A polyurethane buffer, 45 mm across and 85 long, is struck on its free end and must stay in place on a steel block. This part locates it and keeps it from falling off. The block has a hole 12.2 mm in diameter and 8 deep, square to its face, and welding is possible there. The buffer has a blind bore of 15.5 mm, 38 deep from the block's face, with a 90-degree mouth opening to 24. In a full blow the buffer shortens by 30%, and it can push sideways with an estimated 2.7 kN, up to 20 mm from the face. Buffers are changed by hand. Each machine has two, so 120 are made a year.

The blow itself goes from buffer to block, so the peg must stay out of it. At full stroke the bore's floor comes down to 38 × 0.7 = 26.6 mm from the face. The peg therefore stands 25 high.

It is turned from S355 bright bar, which welds readily to the block, and is zinc plated together with the block after welding, because zinc under the bead would give off harmful fumes and leave pores. A 12 mm foot, 7 long, drops into the hole. The 16 mm shoulder sits on the face and is welded round, and the buffer's wide mouth leaves room for the bead. The shank of 16 sees 2,700 × 20 / 402 = 134 MPa in the worst side push, well below yield.

The last 5 mm form a head of 18. It is 2.5 mm larger than the bore, so the buffer is pushed over it and grips behind it, with no screw or glue. Chamfers of up to 1 mm ease it in.

The model, in build123d:

```python
"""Buffer peg."""

from build123d import *

BUFFER_PEG_D, BUFFER_PEG_FOOT, BUFFER_PEG_SEAT = 16, 12, 8
BUFFER_PEG = dict(outer=[(BUFFER_PEG_FOOT, 1 - BUFFER_PEG_SEAT, 0), (BUFFER_PEG_D, 0, 20), (18, 20, 25)], inner=[], edge=1)  # it only locates the buffer, and its head keeps it on


def outline(points, mode=Mode.ADD):
    """A polygon in the open sketch; a third number rounds that corner."""
    area = sum(a[0] * b[1] - a[1] * b[0] for a, b in zip(points, points[1:] + points[:1]))
    face = Face(Wire.make_polygon([p[:2] for p in (points if area > 0 else points[::-1])]))
    for p in points:
        if len(p) > 2:
            face = face.fillet_2d(p[2], [face.vertices().sort_by_distance((*p[:2], 0))[0]])
    add(face, mode=mode)


def contour(steps, side, edge):
    """Points (r, z) along stepped diameters, with each outer corner chamfered but those of a hole through a web; side is 1 outside and -1 in a bore."""
    points = []
    for k, (d, z0, z1) in enumerate(steps):
        low, high = (min(edge, side * (d - steps[j][0]) / 2) * (steps[j][0] < 2 * d) if 0 <= j < len(steps) else edge for j in (k - 1, k + 1))
        points += [(d / 2 - side * low, z0), (d / 2, z0 + low)] if low > 0 else [(d / 2, z0)]
        points += [(d / 2, z1 - high), (d / 2 - side * high, z1)] if high > 0 else [(d / 2, z1)]
    return [p for k, p in enumerate(points) if k == 0 or p != points[k - 1]]


def turned(outer, inner, edge):
    inside = contour(inner, -1, edge) if inner else [(0, outer[0][1]), (0, outer[-1][2])]
    with BuildPart() as piece:
        with BuildSketch(Plane.XZ):
            outline(contour(outer, 1, edge) + inside[::-1])
        revolve(axis=Axis.Z)
    return piece.part


result = turned(**BUFFER_PEG)
```
